- End stop for a robot's swivel, reached from both directions. 150 a year.
- It stands on a steel reducer flange, centred at radius 115.5 from the swivel axis.
- The flange has a Ø12 dowel standing 15 proud at that centre, and M10 screw holes 25.9 to each side at radius 116.5.
- A hanging round dog, Ø24, meets it at radius 118. The dog's pivot passes 72 above the flange and its end hangs 54 below the pivot. It leans back by up to 35° and must come to rest with its pivot 2 mm past the block's centre.
- An 8 mm rubber pad lies between dog and block on each side.
- Peak torque of 2,450 N m gives 21 kN along the circle. The swivel turns at up to 190° a second, with a payload of 20 kg on a flange up to 1,815 from its axis.
- Inside is the reducer's body, Ø210; the turning platform passes 53 above the flange.

The dog arrives leaning at 35°, so the block has a ridge whose two flanks lean at the same angle. The dog then lies flat on the rubber instead of striking with its corner. With 8 mm of rubber and the 2 mm overrun, the flanks would meet 34.3 above the flange; rounded, the ridge is 32 high.

It is laser-cut from 20 mm S235, as the whole shape is one profile. Its inner face clears the reducer's body by 0.5.

The dowel takes the drive's push: 21 kN / (12 × 15) = 117 MPa on the hole's wall, about half the yield. Two counterbored M10 screws hold the block down. The foot reaches 42 to each side. A push square to the middle of the rubber's flat flank meets the flange about 25 from the centre, well under the foot, so it doesn't tip the block.

By itself, the block doesn't hold a hit at full speed. At 190° a second the payload alone brings 360 J, or 37 kN on average over the 10 mm that the rubber can give along the circle; with the drive's push that makes 58 kN, or 320 MPa on the hole's wall, past the yield. So the controller's designer is asked for a safety-rated limit that cuts the drive and brakes the swivel to 10° a second or less before the dog meets the rubber. Arm and payload, by estimate 200 kg m² at full stretch, then bring 3 J, or 0.6 kN on average over 5 mm of rubber, with a peak well below the drive's push. At full speed they have 1,100 J. The motor's brake, 16 N m through 119:1, takes that up in 33°, and 19° pass in the 0.1 s allowed for it to close, so at that speed the limit has to act 52° ahead of the rubber. The swivel mustn't run without this limit.

CAD program (build123d, mm):

```python
"""J1 (swivel) stop block, drawn from the foot of its outer face: x along the circle, y up from the flange, z toward the swivel axis."""

import math
from functools import cache
from typing import NamedTuple
from build123d import *

LEAD = 0.5  # lead-in chamfers
INCH = 25.4
CAMERA_THREAD = INCH / 4  # 1/4-20 UNC
METRIC = {3: (0.5, 3.4, 6.5, 5.5, 2.5), 4: (0.7, 4.5, 8, 7, 3), 5: (0.8, 5.5, 10, 8.5, 4), 6: (1, 6.6, 11, 10, 5), 8: (1.25, 9, 15, 13, 6),
          10: (1.5, 11, 18, 16, 8), 12: (1.75, 13.5, 20, 18, 10), 16: (2, 18, 26, 24, 14), 20: (2.5, 22, 33, 30, 17), CAMERA_THREAD: (INCH / 20, 6.8, 11, 9.5, 4.8)}
TAP_DRILL = {3: 2.5, 4: 3.3, 5: 4.2, 6: 5, 8: 6.8, 10: 8.5, 12: 10.2, 16: 14, CAMERA_THREAD: 5.1}
DRILL_POINT = 140


def sin(angle):
    return math.sin(math.radians(angle))


def cos(angle):
    return math.cos(math.radians(angle))


def tan(angle):
    return math.tan(math.radians(angle))


def polar(radius, angle, about=(0, 0)):
    return about[0] + radius * cos(angle), about[1] + radius * sin(angle)


def ring(radius, count, start=0, about=(0, 0)):
    return tuple(polar(radius, start + k * 360 / count, about) for k in range(count))


def facing(way, level, at=(0, 0, 0)):
    """The plane that looks along way ("+X" to "-Z") at that coordinate. Its x is the piece's X (Y, if it looks along X)."""
    axis = "XYZ".index(way[1])
    origin = [level if k == axis else v for k, v in enumerate(at)]
    return Plane(origin, (0, 1, 0) if axis == 0 else (1, 0, 0), [int(way[0] + "1") * (k == axis) for k in range(3)])


class Holes(NamedTuple):
    """Like holes that enter at a plane and run against its normal."""
    plane: Plane
    spots: tuple
    d: float
    depth: float
    kind: str = "through"  # through, tapped, tapped through, reamed or twist-drilled (these end in the drill's point), or seat (milled, with a flat floor)
    sink: tuple = ()  # counterbore: diameter, depth
    over: float = 0  # how far metal may stand above the plane
    lead: float = 0
    fine: float = 0  # the pitch of a fine thread

    @property
    def pitch(self):
        return self.fine or METRIC[self.d][0]

    def drilled(self):
        """Diameter and depth of the drill that goes first."""
        if self.kind.startswith("tapped"):
            return self.d - self.fine if self.fine else TAP_DRILL[self.d], self.depth + (self.kind == "tapped") * math.ceil(2.5 * self.pitch)
        return (self.d - 0.2, self.depth + 1) if self.kind == "reamed" else (self.d, self.depth)

    def cutters(self):
        r = self.d / 2
        if self.sink:
            side = [(self.sink[0] / 2, self.over), (self.sink[0] / 2, -self.sink[1]), (r, -self.sink[1])]
        elif self.lead:
            side = [(r + self.lead, self.over), (r + self.lead, 0), (r, -self.lead)][not self.over:]
        else:
            side = [(r, self.over)]
        floor = [(0, -self.depth)]
        if self.kind in ("tapped", "reamed"):
            d, depth = self.drilled()
            floor = [(d / 2, -self.depth), (d / 2, -depth), (0, -depth - d / 2 / tan(DRILL_POINT / 2))]
        elif self.kind == "twist-drilled":
            floor = [(0, -self.depth - r / tan(118 / 2))]
        tool = Solid.revolve(half_section((0, self.over), *side, (r, -self.depth), *floor), 360, Axis.Z)
        return [tool.moved(self.plane.location * Pos(*spot)) for spot in self.spots]

    def threads(self):
        ends = [[tuple(self.plane.from_local_coords((*spot, z))) for z in (0, -self.depth)] for spot in self.spots]
        return [{"male": False, "d": self.d, "pitch": self.pitch, "from": a, "to": b} for a, b in ends]


class Screws(NamedTuple):
    """A pattern of screws; grip is what lies between their heads and the tapped face."""
    size: int
    length: float
    grip: float
    spots: tuple
    standard: str = "ISO4762"
    washer: tuple = ()  # a captive one: diameter, thickness

    @property
    def name(self):
        if self.size == CAMERA_THREAD:
            return f"socket cap screw 1/4-20 UNC x {self.length / INCH:g} in"
        if self.washer:
            return f"socket cap screw M{self.size} x {self.length}, 10.9, with captive hardened washer {self.washer[0]} x {self.washer[1]}"
        return f"{self.standard} M{self.size}x{self.length}"

    @property
    def shank(self):
        return self.length - (self.washer[1] if self.washer else 0)

    def tapped(self, plane, through=0):
        return Holes(plane, self.spots, self.size, through or math.ceil(self.shank - self.grip) + max(math.ceil(1.5 * METRIC[self.size][0]), 2), "tapped through" if through else "tapped")

    def clear(self, plane, thickness=0, over=0):
        """Clearance holes from the plane on the heads' side, counterbored if the piece is thicker than the grip."""
        sunk = max(thickness - self.grip, 0)
        sink = (self.washer[0] + 2 if self.washer else METRIC[self.size][2], sunk) if sunk or over else ()
        return Holes(plane, self.spots, METRIC[self.size][1], self.grip + sunk, "through", sink, over)

    def on(self, face):
        """The screws in their places; face is the location of the tapped face."""
        screw = make_screw(self.standard, self.size, self.shank, self.washer)
        return [screw.moved(face * Pos(*spot, self.grip)) for spot in self.spots]


def cut(*features):
    for feature in features:
        add(feature.cutters(), mode=Mode.SUBTRACT, clean=False)


def outline(*points):
    """A flat face from its corners (x, y); a third value chamfers the corner, or rounds it if it is negative."""
    turns = []
    for before, point, after in zip((points[-1], *points), points, (*points[1:], points[0])):
        at, size = Vector(*point[:2]), point[2] if len(point) > 2 else 0
        a, b = ((Vector(*p[:2]) - at).normalized() for p in (before, after))
        half = a.get_angle(b) / 2
        back = size if size >= 0 else -size / tan(half)
        middle = at + (a + b).normalized() * (-size / sin(half) + size) if size < 0 else None
        turns.append((at + a * back, middle, at + b * back))
    edges = []
    for (start, middle, end), following in zip(turns, (*turns[1:], turns[0])):
        if (end - start).length > 1e-6:
            edges.append(Edge.make_line(start, end) if middle is None else Edge.make_three_point_arc(start, middle, end))
        if (following[0] - end).length > 1e-6:
            edges.append(Edge.make_line(end, following[0]))
    face = Face(Wire(edges))
    return face if face.normal_at().Z > 0 else -face


def half_section(*points):
    """The section of a round piece from its corners (radius, z), to be revolved about Z."""
    return Plane.XZ * outline(*points)


@cache
def make_screw(standard, size, length, washer=()):
    pitch, _, _, head, socket = METRIC[size]
    r, tip = size / 2, min(0.12 * size, 0.6)
    top = size
    if standard == "ISO7380":
        head, top, socket = {3: 5.7, 4: 7.6, 5: 9.5, 6: 10.5, 8: 14}[size], 0.55 * size, 0.62 * size
        crown = [(head / 2, 0), (head / 2, 0.15 * top), (0.45 * head, 0.4 * top), (0.33 * head, 0.8 * top), (0.2 * head, top)]
    elif standard in ("ISO4026", "ISO4017"):
        crown, top, socket = [], 0, size / 2 if standard == "ISO4026" else 1.6 * size
    else:
        crown = [(head / 2, 0), (head / 2, 0.9 * top), (head / 2 - 0.1 * top, top)]
    if washer:
        crown, top = [(washer[0] / 2, 0), (washer[0] / 2, washer[1]), *((x, z + washer[1]) for x, z in crown)], top + washer[1]
    with BuildPart() as screw:
        revolve(half_section((0, -length), (r, -length, tip), (r, 0), *crown, (0, top)))
        with BuildSketch(Plane.XY.offset(top)):
            RegularPolygon(socket / 2, 6, major_radius=False)
        if standard == "ISO4017":
            extrude(amount=0.7 * size)
        else:
            extrude(amount=-0.55 * top if top else -0.39 * length, mode=Mode.SUBTRACT)
    return screw.part


class Cycloid(NamedTuple):
    flange: tuple  # radius, thickness
    body: float
    spigot: tuple  # radius, height
    carrier: float
    cap: tuple  # radius, height of the output face
    length: float
    bore: float
    case_screws: Screws
    output_screws: Screws

    @property
    def back(self):
        return -self.spigot[1] - 5


J1_REDUCER = Cycloid((125, 15), 105, (100, 10), 92, (98, 7), 71, 47, Screws(10, 35, 15, ring(116.5, 14)), Screws(10, 90, 75, ring(80, 12, 300)[:11]))
J1_STOP_DOWEL = (12, 30)
J1_STOP_SPOT = (0, 115.5)


def moved_spots(spots, by):
    return tuple((x + by[0], y + by[1]) for x, y in spots)


def plate(points, thickness, *features):
    with BuildPart() as sheet:
        extrude(outline(*points), thickness)
        cut(*features)
    return sheet.part


BASE_TOP = 135
DOG_R = 12
DOG_AT = (118, 0, 222)
DOG_SWING = 35
J1_STOP_T = 20
J1_STOP_FOOT = (42, 9)
J1_BUFFER_T = 8
J1_OVERRUN = 2
J1_STOP_FACE = J1_STOP_SPOT[1] + J1_STOP_T / 2
J1_STOP_SCREWS = J1_REDUCER.case_screws._replace(length=40, grip=J1_REDUCER.flange[1] + 5, spots=J1_REDUCER.case_screws.spots[3:5])
J1_BUFFER_APEX = DOG_AT[2] - BASE_TOP - J1_REDUCER.flange[1] - (DOG_R + J1_OVERRUN * cos(DOG_SWING)) / sin(DOG_SWING)
J1_RIDGE = (0, J1_BUFFER_APEX - J1_BUFFER_T / sin(DOG_SWING), -3)


def mirrored(*half):
    """Corners at +x, and after them their images at -x."""
    return *half, *((-p[0], *p[1:]) for p in half[::-1] if p[0])


J1_STOP_PLAN = mirrored((J1_STOP_FOOT[0], 0), (*J1_STOP_FOOT, -2), ((J1_RIDGE[1] - J1_STOP_FOOT[1]) * tan(DOG_SWING), J1_STOP_FOOT[1], -2), J1_RIDGE)
J1_STOP_HOLES = [J1_STOP_SCREWS._replace(grip=J1_STOP_SCREWS.grip - J1_REDUCER.flange[1], spots=moved_spots(J1_STOP_SCREWS.spots, (0, -J1_STOP_FACE))).clear(facing("+Y", J1_STOP_FOOT[1]), J1_STOP_FOOT[1], 3),
                 Holes(facing("-Y", 0), ((0, J1_STOP_T / 2),), J1_STOP_DOWEL[0] + 0.02, J1_STOP_DOWEL[1] - J1_REDUCER.flange[1] + 0.5, "reamed", lead=LEAD)]

result = plate(J1_STOP_PLAN, J1_STOP_T, *J1_STOP_HOLES)
```
